An electric motor hangs on a gearbox. Your part joins the two housings, keeps their shafts in line and closes the gearbox. We need 100 a year.

Datum: the gearbox's flat pad, Z toward the motor, shaft axis horizontal.

- Gearbox: 47 mm bore, with the outer ring of a bearing 13 mm behind the pad that needs 0.2 mm end play; four M8 threads on a 66 mm circle, 45 degrees off the vertical.
- Motor flange: 200 mm across, 130 x 3.5 mm spigot, four M10 screws on a 165 mm circle, 45 degrees off the vertical.
- A sleeve 36 mm across and 72 mm long joins the shafts. It has two set screws, 17 and 48 mm from its gearbox end, to be tightened from below.
- The 20 mm gearbox shaft needs a 20 x 35 x 7 lip seal. Leaking oil must not reach the motor.

Motor and brake weigh 46 kg, centred 180 mm beyond the flange. Torque is 25 N·m at peak. Rain and dust get under the cart.

The part is a round bell with a floor and a flange, so it is sand-cast in iron and turned on both ends. The second end is turned with the piece held true on the first end's finished fit, which keeps its two spigot fits on one axis.

The length adds up from the sleeve: a 12 mm floor, 2 mm of gap, the 72 mm sleeve, 0.5 mm of gap and the motor's 3.5 mm spigot make 90 mm. The bell is 112 mm across at the flange, with walls of about 10 mm. The motor's weight bends it with 450 N x 0.27 m = 122 N·m, only about 2 MPa.

A 47 mm nose enters the gearbox and stops 0.2 mm short of the bearing. It has 0.06 mm of play in its bore, so the pad takes liquid sealant to keep the oil in. The lip seal sits in the floor. Four M8 screws go through the floor from inside, and the 16 mm flange is tapped M10 for the motor.

Two 10 mm holes in the underside line up with the set screws, at Z 31 and 62. They pass the key and also let leaking oil out before it reaches the motor.

The part in CadQuery (millimetres):

```python
"""Lantern. The two holes underneath reach the set screws, and let leaking oil out short of the motor."""

import cadquery as cq

slip_fit = -0.06
lead_in = 1
input_bearing = (20, 47, 14)
input_seal = (20, 35, 7)
stock = 3
stage_1, stage_2, stage_3 = (1.5, 18, 86), (2, 17, 73), (3, 19, 55)  # module, pinion, gear
third_x = stage_3[0] * (stage_3[1] + stage_3[2]) / 2
second_x = third_x + stage_2[0] * (stage_2[1] + stage_2[2]) / 2
input_x = second_x + stage_1[0] * (stage_1[1] + stage_1[2]) / 2
span = 67  # to each bearing, from the joint between the gearbox's two halves; pad_z and set_screw_zs count from there too
case_bosses = [(0, 64, 101), (third_x, 48, 92), (second_x, 37, 90), (input_x, 50, 94)]  # X, radius, height
pad_z = case_bosses[3][2]
lantern_l, lantern_r, lantern_wall, lantern_floor, lantern_pcd, lantern_t = 90, 56, 9, 12, 66, 16
lantern_spigot = pad_z - span - input_bearing[2]
set_screw_zs = (125, 156)
weep_d = 10
motor_flange = 200
motor_pcd = 165
motor_spigot = (130, 3.5)


def turned(points):
    """A round piece, from half its section as (radius, z) corners."""
    return cq.Workplane("XZ").polyline(points).close().revolve(360, (0, 0, 0), (0, 1, 0))


end_play = 0.2  # of each shaft, a side
lantern_inside = lantern_r - lantern_wall - 4
lantern_core = [(lantern_r - lantern_wall + 1, lantern_l + stock), (lantern_inside, lantern_floor + 14), (lantern_inside - stock, lantern_floor + stock),
                (0, lantern_floor + stock)]


def lantern_casting():
    """A bell with a flange; stock on both ends, on its floor and round spigot and flange."""
    top, back = lantern_l + stock, lantern_l - lantern_t
    spigot, rim = input_bearing[1] / 2 + stock, motor_flange / 2 + stock
    bell = turned([(0, -lantern_spigot - stock), (spigot, -lantern_spigot - stock), (spigot + 1, -stock), (lantern_r - 4, -stock),
                   (lantern_r, back), (rim - 0.5, back), (rim, top), (0, top)])
    bell = bell.edges("%CIRCLE").edges(cq.selectors.RadiusNthSelector(3)).fillet(6)  # bell to flange
    bell = bell.edges("%CIRCLE").edges(cq.selectors.RadiusNthSelector(1)).fillet(3)  # spigot to bell
    core = turned([(0, top), *lantern_core]).edges("%CIRCLE").edges(cq.selectors.RadiusNthSelector(0)).fillet(3)
    return bell.cut(core)


register_z = lantern_l - motor_spigot[1] - 0.5
lantern_bore = [(motor_spigot[0] / 2 + 0.5, lantern_l), (motor_spigot[0] / 2, lantern_l - 0.5), (motor_spigot[0] / 2, register_z), (lantern_inside, register_z),
                (lantern_inside, lantern_floor), (input_seal[1] / 2 + 0.5, lantern_floor), (input_seal[1] / 2, lantern_floor - 0.5),
                (input_seal[1] / 2, lantern_floor - input_seal[2] - 1), (12.5, lantern_floor - input_seal[2] - 1)]
lantern_nose = [(12.5, 2 - lantern_spigot), (20, 2 - lantern_spigot), (20, end_play - lantern_spigot),
                ((input_bearing[1] + slip_fit) / 2 - 0.5, end_play - lantern_spigot), ((input_bearing[1] + slip_fit) / 2, end_play + 0.5 - lantern_spigot),
                ((input_bearing[1] + slip_fit) / 2, 0)]
lantern_rim = [(motor_flange / 2, lantern_l - lead_in), (motor_flange / 2 - lead_in, lantern_l)]
weep_places = [(0, z - pad_z) for z in set_screw_zs]

floor_holes = cq.Workplane("XY").polarArray(lantern_pcd / 2, 45, 360, 4).circle(4.5).extrude(lantern_floor + 1)
motor_holes = cq.Workplane("XY", origin=(0, 0, lantern_l)).polarArray(motor_pcd / 2, 45, 360, 4).circle(5).extrude(-lantern_t)
weep_holes = cq.Workplane("XZ", origin=(0, -lantern_r, 0)).pushPoints(weep_places).circle(weep_d / 2).extrude(-2 * lantern_wall)

lantern = (
    lantern_casting()
    .intersect(turned([*lantern_rim, *lantern_bore, *lantern_nose, (motor_flange / 2, 0)]))
    .cut(floor_holes)
    .cut(motor_holes)
    .cut(weep_holes)
)

result = lantern
```
